- Carries three swinging blades under a robot mower at 2,800 rpm, either way round.
- Datum: shaft axis and the hub's lower face, z up.
- Hub: 45 mm diameter, three M4 threads on a 33 mm circle. Its centre screw's head is 7.6 mm wide and hangs to z -2.2. A 2 mm clamp plate of 45 mm goes under the disc, with M4 heads 3.1 mm high; these must stay above the blades' lower face.
- Blades: 36 x 18 x 0.8 mm, lower face at z -10, eye 27 mm from the tip, cutting circle 220 mm. Each hangs on an M4 screw in a headed brass insert: hole 5.6 mm, length 7.2, lower end at z -8.8.
- Fixed ribs above at z 2, outside radius 46; guard below at z -16.
- 26 N outward from each blade, 0.4 N m peak torque, stones, wet grass.
- 20,000 a year.

Stones decide the material: PA6-GF30 is tough and stiff, and spinning itself costs little. At the 91 mm rim the speed is 27 m/s, which gives about 1 MPa of hoop stress.

The cutting circle puts the pivots at 110 - 27 = 83 mm. There, bosses of 11.5 mm hold the inserts. Each boss ends 0.2 mm short of the insert, so the blade screw clamps brass and never plastic that would creep.

The plate is 3 mm thick, with a rim 7 mm high for stiffness. The middle is raised by 5 mm, which keeps the clamp plate's screw heads 1.9 mm above the blades' lower face. A low collar centres the disc on the hub with 0.15 mm of play all round, and a 12.6 mm hole clears the centre screw.

Below, two curved ribs flank each pivot at 30 mm, just outside the 28.5 mm that a blade sweeps as it folds back. The mould opens along the axis, with its gate at the rim.

CAD program (CadQuery, mm):

```python
"""Disc. z is measured up from the lawn: the hub's lower face, the brief's datum, lies at z 70."""

import math
import cadquery as cq

CUT_Z = 60
CORNER_R = 1.5
CLEAR_D = 4.5
DISC_R, DISC_Z, DISC_SEAT, DISC_WALL, PIVOT_R, BLADES = 91, 62, 67, 3, 83, 3
BLADE_T = 0.8
HUB_D, HUB_PCD = 45, 33


def tan(degrees):
    return math.tan(math.radians(degrees))


def polar(r, degrees, centre=(0, 0)):
    return centre[0] + r * math.cos(math.radians(degrees)), centre[1] + r * math.sin(math.radians(degrees))


def post(at, d, z0, z1, draft=0.7):
    """A round post of diameter d at z0, narrowing by its draft toward z1."""
    height = abs(z1 - z0)
    cone = cq.Solid.makeCone(d / 2, d / 2 - height * tan(draft), height, cq.Vector(at[0], at[1], z0), cq.Vector(0, 0, z1 - z0))
    return cq.Workplane(obj=cone)


def rib(middle, degrees, length, t, z0, z1, draft=0.7):
    """A rib about middle, turned by degrees, t thick at z0."""
    narrowing = 2 * abs(z1 - z0) * tan(draft)
    return (
        cq.Workplane("XY", origin=(middle[0], middle[1], z0))
        .transformed(rotate=(0, 0, degrees))
        .rect(length, t)
        .workplane(offset=z1 - z0)
        .rect(length - narrowing, t - narrowing)
        .loft(ruled=True)
    )


def hole(at, d, z0, z1):
    """A straight round cutter of diameter d from z0 to z1."""
    return cq.Workplane("XY", origin=(at[0], at[1], z0)).circle(d / 2).extrude(z1 - z0)


HUB_Z = DISC_SEAT + DISC_WALL
BLADE_TURNS = [85 + 360 * k / BLADES for k in range(BLADES)]
INSERT_Z, INSERT_D, INSERT_L = CUT_Z + BLADE_T + 0.4, 5.6, 7.2  # it stands 0.2 out of the disc, so that the blade screw clamps brass alone

pad, top = INSERT_Z + 0.2, INSERT_Z + INSERT_L

disc = (
    cq.Workplane("XZ")
    .polyline([
        (0, DISC_SEAT), (48, DISC_SEAT), (54, DISC_Z), (DISC_R, DISC_Z), (DISC_R - 0.2, DISC_Z + 7), (DISC_R - 2.2, DISC_Z + 7),
        (DISC_R - 2.4, DISC_Z + DISC_WALL), (55, DISC_Z + DISC_WALL), (49, HUB_Z), (HUB_D / 2 + 2.4, HUB_Z),
        (HUB_D / 2 + 2.2, HUB_Z + 2.5), (HUB_D / 2 + 0.7, HUB_Z + 2.5), (HUB_D / 2 + 0.15, HUB_Z), (0, HUB_Z),
    ])
    .close()
    .revolve(360, (0, 0, 0), (0, 1, 0))
)

# corners of the turned profile: (radius of the edge, fillet)
for edge_r, fillet_r in [(48, 2), (DISC_R - 2.4, CORNER_R), (55, 2), (49, 2 + DISC_WALL), (HUB_D / 2 + 2.4, 1)]:
    disc = disc.edges().filter(lambda e: e.geomType() == "CIRCLE" and abs(e.radius() - edge_r) < 0.01).fillet(fillet_r)

for a in BLADE_TURNS:
    at = polar(PIVOT_R, a)
    skirt = (
        post(at, 64, DISC_Z + 1, DISC_Z - 2.5)
        .cut(post(at, 60, DISC_Z + 2, DISC_Z - 3, -1))
        .intersect(post((0, 0), 2 * DISC_R - 1, DISC_Z + 1, DISC_Z - 3))
        .cut(post((0, 0), 110, DISC_Z - 4, DISC_Z + 2, 1))
    )
    disc = disc.union(skirt)
    for turn in (98, 118, 138):
        disc = disc.union(rib(polar(34, a - turn, at), a - turn, 6, 1.8, DISC_Z + 1, DISC_Z - 2.5))
    disc = disc.union(post(at, 11.5, DISC_Z + 1, pad)).union(post(at, 11.5, DISC_Z + 1, top))
    disc = disc.cut(hole(at, INSERT_D, pad - 1, top + 1)).cut(hole(polar(HUB_PCD / 2, a), CLEAR_D, DISC_SEAT - 1, HUB_Z + 1))

disc = disc.cut(post((0, 0), 12.6, DISC_SEAT - 1, HUB_Z + 1, -1))  # for the end screw's head

result = disc
```
